We need the middle piece of a two-axis wrist in a 4 mm surgical arm; 40 a year.

Datum is the point where both axes cross, with x along the arm. Two ears from the rear link stand above and below it, two from the front link left and right. Each pair's inner faces are 1.74 mm apart. A 0.47 mm pin comes in from each ear, on the axes, and ends 0.56 mm from the centre.

The rear link's face is 1.0 mm behind the datum, with a 1.4 mm bore. The front link begins 0.95 mm ahead, with a 1.6 mm cup. Each axis swings ±45°.

Three 0.24 mm cables run through the middle within a 0.54 mm circle. They must stay near the centre at every angle and must not chafe. Four more, which bend the wrist, pass outside, 1.48 mm from the arm's axis. On the outside of a bend they lie over the piece's corners, and must not chafe there either.

The cables press the joint together with up to 126 N, and up to 24 N·mm of twist passes through. It is washed and steamed at 134 °C.

The piece must carry four pins and still leave a smooth way through its middle. A plain cross has no room for the cables, so I start from a hollow ball, 2.4 mm in diameter and 1.2 mm long.

The bore is 0.7 mm at the centre and flares both ways on a 0.6 mm radius. The cables bend round that curve, not over an edge. At the four corners the outer rims are rounded by 0.2 mm.

Four flats, 1.68 mm across, leave 0.03 mm a side between the ears. The twist passes through the pins alone: their 0.015 mm of play a side is used up after about 1°, and the flats would meet the ears only after 2° or more. The pin seats are 0.5 mm holes, blind at 0.53 mm from the centre. They leave at least 0.11 mm of wall to the flares, and the bore stays unbroken.

Each pin takes 63 N along the arm and, 0.7 mm from the centre, 17 N across it from the twist. Together that is 65 N on about 0.47 × 0.25 mm, allowing for a lead on its end, which is about 560 MPa. That calls for 420 stainless hardened to 48 HRC. It is turned with its bore and flares, then milled on the four sides while soft. The seats are cut flat with an end mill too: a drill's 118° point would run 0.15 mm deeper and leave only 0.03 mm over the bore. Polishing then rounds the edges of the flats, where the outer cables lie.

CAD program (CadQuery, mm):

```python
"""Wrist centre."""

import math

import cadquery as cq

LINK_D = 4.0
BALL_R, BALL_FLATS = 1.2, 1.68
BALL_BORE, TRUMPET_R, BALL_RIM = 0.7, 0.6, 0.2  # the bore flares both ways from the centre, so that the tendons in it keep their length
BALL_SEAT = 0.5
BALL_SEAT_FLOOR = 0.53

# centre of the rim's rounding, which touches both the ball and the trumpet from within
trumpet_y = BALL_BORE / 2 + TRUMPET_R
rim_y = ((BALL_R - BALL_RIM) ** 2 - (TRUMPET_R - BALL_RIM) ** 2 + trumpet_y**2) / (2 * trumpet_y)
rim_x = math.sqrt((BALL_R - BALL_RIM) ** 2 - rim_y**2)

# where the rounding meets the ball and the trumpet
to_ball = BALL_R / (BALL_R - BALL_RIM)
to_trumpet = TRUMPET_R / (TRUMPET_R - BALL_RIM)
ball_x, ball_y = rim_x * to_ball, rim_y * to_ball
bore_x, bore_y = rim_x * to_trumpet, trumpet_y + (rim_y - trumpet_y) * to_trumpet

part = (
    cq.Workplane("XY")
    .moveTo(-ball_x, ball_y)
    .threePointArc((0, BALL_R), (ball_x, ball_y))
    .tangentArcPoint((bore_x, bore_y), relative=False)
    .threePointArc((0, BALL_BORE / 2), (-bore_x, bore_y))
    .tangentArcPoint((-ball_x, ball_y), relative=False)
    .close()
    .revolve(360, (0, 0, 0), (1, 0, 0))
    .intersect(cq.Workplane("XY").box(LINK_D, BALL_FLATS, BALL_FLATS))
)

seat = cq.Workplane("XY", origin=(0, 0, BALL_SEAT_FLOOR)).circle(BALL_SEAT / 2).extrude(BALL_R)
for turn in range(0, 360, 90):
    part = part.cut(seat.rotate((0, 0, 0), (1, 0, 0), turn))

result = part
```
